- The middle of a robot's upper arm, between shoulder and elbow.
- Datum: the tube's axis and the mouth of the first socket.
- At each end: an aluminium socket, 77 mm across and 20.5 mm deep. The two mouths face each other 201 mm apart.
- Each socket has two 4 mm dowels that point inward from opposite sides, 10 mm behind its mouth.
- The shoulder's and elbow's axes must come out parallel, and the joints must not work loose.
- Three bus leads run through the inside. A cable strap goes round the outside.
- Load: 190 N m of bending at peak, and up to 190 N m of twist when the robot's base joint turns with the upper arm upright.
- Weight counts, for the shoulder lifts it.
- Humid air.
- Yearly number: 20.

Bending from any side, twist, low weight and a way for cables all point to a round tube. I take drawn 6061, 80 mm across with a 4 mm wall, and turn a spigot on each end.

The spigots are 76.9 mm across and 20 mm long. The 0.05 mm gap all round is for epoxy, and the shoulders behind them stop on the sockets' mouths, so the 201 mm between shoulders sets the link's length. The wall is thinnest there, 2.45 mm: 190 N m of bending gives about 20 MPa across the dowel holes, and as much twist gives about 9 MPa of shear in that wall and 1 MPa in the epoxy, so stiffness has settled the section, not strength.

Glue alone would let the ends set twisted. Each spigot has two opposite holes reamed to 4.02 mm for the dowels. Both ends are drilled in one jig, which makes the two axes parallel.

The model, in OpenSCAD:

```openscad
// Upper tube.

$fn = 96;

UPPER_ARM = 385;
UPPER_BRANCH = 68;
UPPER_R = 40;
UPPER_WALL = 4;
LINK_PIN = 4;
PIN_FIT = 0.02;

UPPER_HALF = UPPER_ARM / 2 - UPPER_BRANCH;
COLLAR_L = 24;
COLLAR_SOCKET_R = 38.5;
COLLAR_SPIGOT = 20;
UPPER_LENGTH = 2 * (UPPER_HALF - COLLAR_L);

// Two dowel holes that face each other across a link's spigot.
module cross_pins(z, r, fit) {
    translate([0, 0, z])
        rotate([90, 0, 0])
            cylinder(d = LINK_PIN + fit, h = 2 * r + 1, center = true);
}

// A tube with a spigot at each end, 0.1 under its socket for the adhesive.
module link_tube(r, wall, length, socket_r, spigot) {
    end = socket_r - 0.05;
    tip = 0.5;       // chamfer at the spigot's tip
    shoulder = 0.3;  // chamfer at the tube's shoulder
    rotate_extrude($fn = 192)
        polygon([
            [r - wall, -spigot],
            [end - tip, -spigot],
            [end, -spigot + tip],
            [end, 0],
            [r - shoulder, 0],
            [r, shoulder],
            [r, length - shoulder],
            [r - shoulder, length],
            [end, length],
            [end, length + spigot - tip],
            [end - tip, length + spigot],
            [r - wall, length + spigot]
        ]);
}

// Both ends' holes are drilled in one jig, so that the link's two axes come out parallel.
module tube_pins(length, spigot, r) {
    for (z = [-spigot / 2, length + spigot / 2])
        cross_pins(z, r, PIN_FIT);
}

difference() {
    link_tube(UPPER_R, UPPER_WALL, UPPER_LENGTH, COLLAR_SOCKET_R, COLLAR_SPIGOT);
    tube_pins(UPPER_LENGTH, COLLAR_SPIGOT, COLLAR_SOCKET_R);
}
```
